A small potentiometer needs the moving contact that joins its collector ring (radius 1.2 to 1.95 mm) to its carbon arc (2.05 to 2.8 mm). Both tracks lie at z = 0 round the shaft axis, and the contact hangs from a flat insulating face at z = 0.9 on two 0.5 mm pegs at (-1.9, 1.05) and (-1.9, -0.55), with the touch on the carbon wanted at 53 degrees from +x. It swings 94 degrees each way inside a pocket of 2.8 mm radius, a 0.9 mm shaft passes down the middle, and each touch should press with roughly 0.07 N through years of small movements in a model aircraft; 100,000 a year.

A light, lasting pressure in 0.9 mm of height calls for long thin fingers, so the part is stamped from 0.08 mm phosphor bronze strip and silver plated.

Two fingers, each 0.5 mm wide, leave the base at y = -0.85 and 1.9 and pass the shaft on either side. They slope down at 17 degrees over a 2.7 mm leg and touch at about x = 1.4. That puts one at radius 1.65 on the ring and the other at 2.4 on the carbon.

The shape is the working one, and the die bends the fingers 5 degrees further. Pushed back by 0.25 mm at 0.29 N/mm, each presses with 0.07 N. The stress at the root is about 390 MPa, which spring-hard bronze holds.

The toes turn up on a 0.2 mm radius, so a round face slides on the carbon and not a cut edge. One corner of the base is cut off by 0.8 mm, because it would otherwise reach 3.2 mm from the axis and hit the pocket.

The model, in build123d:

```python
"""Wiper. A strip with two spring fingers that join the carbon arc to the collector ring. The underside of its base is z = 0 here, 0.82 above the tracks, which the toes touch at z = -0.82."""

import math
from build123d import *

WALL = 0.6
PLAY = 0.05
PLATE_Z = 5.8
PLATE_TOP = PLATE_Z + WALL
SPIGOT = 0.6
TRACK = 0.5
TRACK_Z = PLATE_TOP + SPIGOT
CARRIER_Z = 8.4
PEG_D = 0.5
PEGS = [(-1.9, 1.05), (-1.9, -0.55)]
WIPER, WIPER_BACK, WIPER_FRONT, WIPER_CORNER = 0.08, -2.35, -1.45, 0.8  # strip thickness, and the base from x to x
FINGER, FINGER_YS = 0.5, (-0.85, 1.9)  # the inner finger runs on the collector ring, the outer on the carbon arc
FINGER_START, FINGER_RADIUS, FINGER_ANGLE = -1.35, 0.4, 17
TOE, TOE_RADIUS, TOE_ANGLE = 0.1, 0.2, 25  # turned up, so that a round face slides on the carbon
WIPER_DROP = CARRIER_Z - WIPER - TRACK_Z - TRACK
FINGER_LENGTH = (WIPER_DROP - (FINGER_RADIUS + TOE_RADIUS + WIPER) * (1 - math.cos(math.radians(FINGER_ANGLE)))) / math.sin(math.radians(FINGER_ANGLE))
WIPER_EDGES = (FINGER_YS[0] - FINGER / 2, FINGER_YS[1] + FINGER / 2)

y0, y1 = WIPER_EDGES
with BuildPart() as wiper:
    with BuildSketch():
        Polygon((WIPER_BACK, y0), (WIPER_FRONT, y0), (WIPER_FRONT, y1), (WIPER_BACK + WIPER_CORNER, y1), (WIPER_BACK, y1 - WIPER_CORNER), align=None)
        with Locations(*PEGS):
            Circle((PEG_D + PLAY) / 2, mode=Mode.SUBTRACT)
    extrude(amount=WIPER)
    for y in FINGER_YS:
        with BuildSketch(Plane.XZ.offset(-y)):
            with BuildLine():
                sides = []
                for lift in (0, WIPER):
                    root = Line((WIPER_FRONT, lift), (FINGER_START, lift))
                    knee = CenterArc((FINGER_START, -FINGER_RADIUS), FINGER_RADIUS + lift, 90, -FINGER_ANGLE)
                    leg = PolarLine(knee @ 1, FINGER_LENGTH, -FINGER_ANGLE)
                    toe = JernArc(leg @ 1, leg % 1, TOE_RADIUS + WIPER - lift, FINGER_ANGLE + TOE_ANGLE)
                    sides.append((root @ 0, PolarLine(toe @ 1, TOE, TOE_ANGLE) @ 1))
                for ends in zip(*sides):
                    Line(*ends)
            make_face()
        extrude(amount=FINGER / 2, both=True)

result = wiper.part
```
